A mower looks ahead with two ultrasonic sensors in its plastic front panel. If a sensor touches the panel, the panel rings with it and hides near echoes. Design what goes between them, two per mower, 60,000 a year.

Datum: the rear face of the panel's socket, on its axis, z forward. The socket's bore is 24.2 mm in diameter at z 0 and narrows evenly to 23.95 mm at z 11; it opens to the outside at about z 12. The sensor is a cylinder, 18 mm across and 14 mm long, weighing 7 g. It lies from z −2 to 12 and sends at 58 kHz. Both parts go in from the rear.

Nothing else holds the sensor, even in knocks of 10 g. Sun, frost and rain reach the front.

The sensor must be held firmly and yet touch nothing hard. A soft ring that is squeezed between sensor and socket does both, with no clip to carry sound across.

I use silicone, which stays soft in frost and doesn't harden in the sun. The free bore is 17.3 mm on an 18 mm sensor. The outside tapers from 24.9 to 24.6 mm, along with the socket. The wall is about 3.7 mm thick when free and has 3 mm of room, so it is squeezed by nearly a fifth all along. The load to hold is small: 7 g at 10 g is 0.7 N.

The sleeve is 11 mm long and starts flush with the socket's rear, so the sensor's face stands 1 mm clear in front of it. The front edges are rounded by 0.8 mm to start it into the bore. It is pressed in a simple mould that parts at the rear face.

CAD program (OpenSCAD, mm):

```openscad
// Sonar sleeve. Keeps the fascia from ringing with the sensor.

$fn = 96;

SONAR_D = 18;
SLEEVE_D = 24;
HEIGHT = 11;
ROUND = 0.8;

bore_r = SONAR_D / 2 - 0.35;
foot_r = SLEEVE_D / 2 + 0.45;
top_r = SLEEVE_D / 2 + 0.3;

// The half section (r, z) of the sleeve: rounded at the top, square at the foot.
module profile() {
    intersection() {
        // The walls run on below z = 0, so that only the top corners stay rounded.
        offset(r = ROUND) offset(delta = -ROUND)
            polygon([
                [bore_r, -HEIGHT],
                [2 * foot_r - top_r, -HEIGHT],
                [top_r, HEIGHT],
                [bore_r, HEIGHT]
            ]);
        square([SLEEVE_D, 2 * HEIGHT]);
    }
}

rotate_extrude() profile();
```
